- Carries transformer and capacitors in an induction heater's output head and closes its front and bottom. 1,000 a year.
- Datum: x from the middle, y from the front face, z from the underside.
- Cover: inside 192 mm wide and 274 high, 275 deep. M5 screws in each side at y 9.5, z 31, 136, 241, and at z 9.5, y 61.5, 213.5.
- Insulating plate behind the front: 183 x 140, centred at z 131.5, M5 at x ±85.5 and 42 above and below centre; 155 x 125 stays open. Coil legs pass at x ±18.5 with 600 A at 30 to 80 kHz.
- Transformer: M5 from below at x ±58, y 67 and 191; its length varies by 2 either way. It is lowered in 15 behind its place, then slid forward.
- Insulators: M8 at x ±26, y 64 and 228.
- Rear panel: M5 at x ±35, y 260.5.
- Feet: M5 at x ±66.5, y 33 and 242.
- The head, up to 13 kg, is lifted by its cover.

The coil current passes through the front, and magnetic steel would heat in its field. So the sheet is 1.5 mm aluminium, and its window keeps the metal 59 mm to the side of each leg's axis.

Front and floor are one piece. The transformer stands on the floor and reaches through the plate on the front, so a joint between the two would add its own error to that fit. The blank is punched, bent and powder coated.

Flanges 17 mm deep run up both sides of front and floor. They have holes for ten pressed-in M5 nuts, through which the cover lifts the load. Over the flanges the chassis is 191.4 mm wide, which leaves 0.3 mm a side in the cover for paint and bending scatter.

The top flange ends 15 mm behind the front face, so the transformer can come down behind it. The transformer's four holes are slots of 10 x 6 mm, long from front to rear, to take up its varying length. Where flanges meet at the lower front corners, a 0.5 mm gap keeps them apart.

The part in build123d (millimetres):

```python
"""Head chassis. Front and floor are one sheet."""

import math
from build123d import *

COVER_T = 1
FLANGE = 17
TOP_FLANGE = 15
CORNER_GAP = 0.5
COVER_PLAY, WIDE_HOLE = 0.3, 6  # room for paint and the bends' scatter, beside each flange and round the M5 screws
FLOOR_SCREW_IN = 14.5
FLOOR_SCREW_X = 35
CLEAR = {3: 3.4, 4: 4.5, 5: 5.5, 6: 6.6, 8: 9}
CLINCH_HOLE = {4: 5.4, 5: 6.4}
HEAD_W, HEAD_D, HEAD_H, HEAD_T = 194, 275, 275, 1.2
CHASSIS_T = 1.5  # aluminium, since the field of the coil's legs and of the winding's end would heat a steel front
HEAD_SCREW_IN, HEAD_SCREW_Z, HEAD_SKIRT_Y = 9.5, (31, 136, 241), (61.5, 213.5)
HEAD_FEET = [(x, y) for y in (33, HEAD_D - 33) for x in (-66.5, 66.5)]
FACE_WINDOW = (155, 125)
UNION_Z = 131.5
FACE_SCREWS = [(x, UNION_Z + z) for z in (-42, 42) for x in (-85.5, 85.5)]
HEAD_GLANDS = [(-26, 38), (26, 38)]
POST_Y = (228, 64)
RING_H = 20
RINGS = 6
BLOCK_Y = 48
BLOCK_T = 14
RING_GAP = 2
SEAM_GAP = 12  # between blocks and rings: the last seams are soldered, cleaned and seen here, and the rings' epoxy is run in
BRIDGE_Y = BLOCK_Y + BLOCK_T + SEAM_GAP + RINGS * RING_H + RING_GAP
UPRIGHT_T = 10
UPRIGHT_SCREW_X = 58
UPRIGHT_Y = (BLOCK_Y + BLOCK_T + UPRIGHT_T / 2, BRIDGE_Y - UPRIGHT_T / 2)
UPRIGHT_SLOT = 10  # slots in the floor take up 2 either way in the secondary's length
BANK_X = HEAD_GLANDS[1][0]
ON = (Align.CENTER, Align.CENTER, Align.MIN)
CUT = Mode.SUBTRACT


def front(x, y, z):
    """A place whose own z points to the front; right and left are alike."""
    return Location(Plane((x, y, z), x_dir=(1, 0, 0), z_dir=(0, -1, 0)))


def right(x, y, z):
    return Location(Plane((x, y, z), x_dir=(0, 1, 0), z_dir=(1, 0, 0)))


def left(x, y, z):
    return Location(Plane((x, y, z), x_dir=(0, -1, 0), z_dir=(-1, 0, 0)))


def wall(facing, y, spots):
    """Places at (x, z) spots on a wall that stands at y."""
    return [facing(x, y, z) for x, z in spots]


def level(z, spots, facing=Pos):
    """Places at (x, y) spots on a level."""
    return [facing(x, y, z) for x, y in spots]


def sides(half, spots):
    """Places at (y, z) spots on both side walls; they face outward, or inward if half is negative."""
    return [facing(way * half, y, z) for facing, way in ((right, 1), (left, -1)) for y, z in spots]


def pair(spot, apart):
    return [(spot[0] + way * apart / 2, spot[1]) for way in (-1, 1)]


def rod(d, z0, z1, at=((0, 0),), mode=Mode.ADD):
    """Round bosses, or holes, from z0 to z1 at each place."""
    with Locations(*at), Locations((0, 0, z0)):
        Cylinder(d / 2, z1 - z0, align=ON, mode=mode)


def block(w, h, z0, z1, at=((0, 0),), mode=Mode.ADD):
    """Square bosses, or pockets, from z0 to z1 at each place."""
    with Locations(*at), Locations((0, 0, z0)):
        Box(w, h, z1 - z0, align=ON, mode=mode)


def bent(points, radii):
    """A path of straights through the points, with a round bend at each corner."""
    points = [Vector(p) for p in points]
    radii = radii if isinstance(radii, list) else [radii] * (len(points) - 2)
    edges, last = [], points[0]
    for before, corner, after, r in zip(points, points[1:], points[2:], radii):
        come, go = (corner - before).normalized(), (after - corner).normalized()
        reach = r * math.tan(math.radians(come.get_angle(go)) / 2)
        edges += [Edge.make_line(last, corner - come * reach), Edge.make_tangent_arc(corner - come * reach, come, corner + go * reach)]
        last = corner + go * reach
    return Wire([*edges, Edge.make_line(last, points[-1])])


def folded(axis, middle, t, start, end):
    """Sheet along a middle line with square bends of inside radius t, from start to end on the axis.
    The line's points are (y, z) for "x", (x, z) for "y" and (x, y) for "z"."""
    spot = {"x": lambda p, s: Vector(s, p.X, p.Y), "y": lambda p, s: Vector(p.X, s, p.Y), "z": lambda p, s: Vector(p.X, p.Y, s)}[axis]
    middle = [Vector(p) for p in middle]
    normals = [Vector(0, 0, 1).cross(b - a).normalized() for a, b in zip(middle, middle[1:])]
    shifts = [normals[0], *(a + b for a, b in zip(normals, normals[1:])), normals[-1]]
    turns = [a.cross(b).Z for a, b in zip(normals, normals[1:])]
    skins = {way: [spot(p + s * (way * t / 2), start) for p, s in zip(middle, shifts)] for way in (1, -1)}
    edges = [e for way, skin in skins.items() for e in bent(skin, [t * (1.5 - way * turn / 2) for turn in turns]).edges()]
    section = Face(Wire([*edges, *(Edge.make_line(skins[1][k], skins[-1][k]) for k in (0, -1))]))
    extrude(section, end - start, dir=spot(Vector(), 1))


def clinch_holes(nuts, t):
    """Holes for a sheet's clinch nuts, given by thread; each place lies on the face that the nut stands on."""
    for d, places in nuts.items():
        rod(CLINCH_HOLE[d], -t, 0, places, CUT)


HEAD_FRONT_SPOTS = [(HEAD_SCREW_IN, z) for z in HEAD_SCREW_Z] + [(y, HEAD_SCREW_IN) for y in HEAD_SKIRT_Y]
HEAD_REAR_SPOTS = [(HEAD_D - HEAD_SCREW_IN, z) for z in HEAD_SCREW_Z]
HEAD_REAR_FLOOR = pair((0, HEAD_D - FLOOR_SCREW_IN), 2 * FLOOR_SCREW_X)
HEAD_INSIDE, CHASSIS_INSIDE = (HEAD_W / 2 - COVER_T - COVER_PLAY - t for t in (HEAD_T, CHASSIS_T))
UPRIGHT_SPOTS = [spot for y in UPRIGHT_Y for spot in pair((0, y), 2 * UPRIGHT_SCREW_X)]
POST_SPOTS = [spot for y in POST_Y for spot in pair((0, y), 2 * BANK_X)]
HEAD_NUTS = {
    "Head chassis": {5: sides(-CHASSIS_INSIDE, HEAD_FRONT_SPOTS) + level(CHASSIS_T, HEAD_FEET)},
    "Head rear": {5: sides(-HEAD_INSIDE, HEAD_REAR_SPOTS) + level(CHASSIS_T + HEAD_T, HEAD_REAR_FLOOR)},
}

t, x, top = CHASSIS_T, CHASSIS_INSIDE + CHASSIS_T / 2, HEAD_H - COVER_T - CHASSIS_T / 2
inner = CHASSIS_INSIDE - t - 0.2
with BuildPart() as chassis:
    folded("x", [(HEAD_D, t / 2), (t / 2, t / 2), (t / 2, top), (TOP_FLANGE, top)], t, -inner, inner)
    folded("z", [(-x, FLANGE), (-x, t / 2), (x, t / 2), (x, FLANGE)], t, 2 * t + 0.2, top - 1.5 * t - 0.2)
    folded("y", [(-x, FLANGE), (-x, t / 2), (x, t / 2), (x, FLANGE)], t, FLANGE + CORNER_GAP, HEAD_D - FLANGE - CORNER_GAP)
    block(*FACE_WINDOW, -t, 0, [front(0, 0, UNION_Z)], CUT)
    rod(CLEAR[5], -t, 0, wall(front, 0, FACE_SCREWS), CUT)
    rod(CLEAR[5], 0, t, HEAD_REAR_FLOOR, CUT)
    rod(CLEAR[8], 0, t, POST_SPOTS, CUT)
    with BuildSketch(), Locations(*UPRIGHT_SPOTS):
        SlotOverall(UPRIGHT_SLOT, WIDE_HOLE, rotation=90)
    extrude(amount=t, mode=CUT)
    clinch_holes(HEAD_NUTS["Head chassis"], t)

result = chassis.part
```
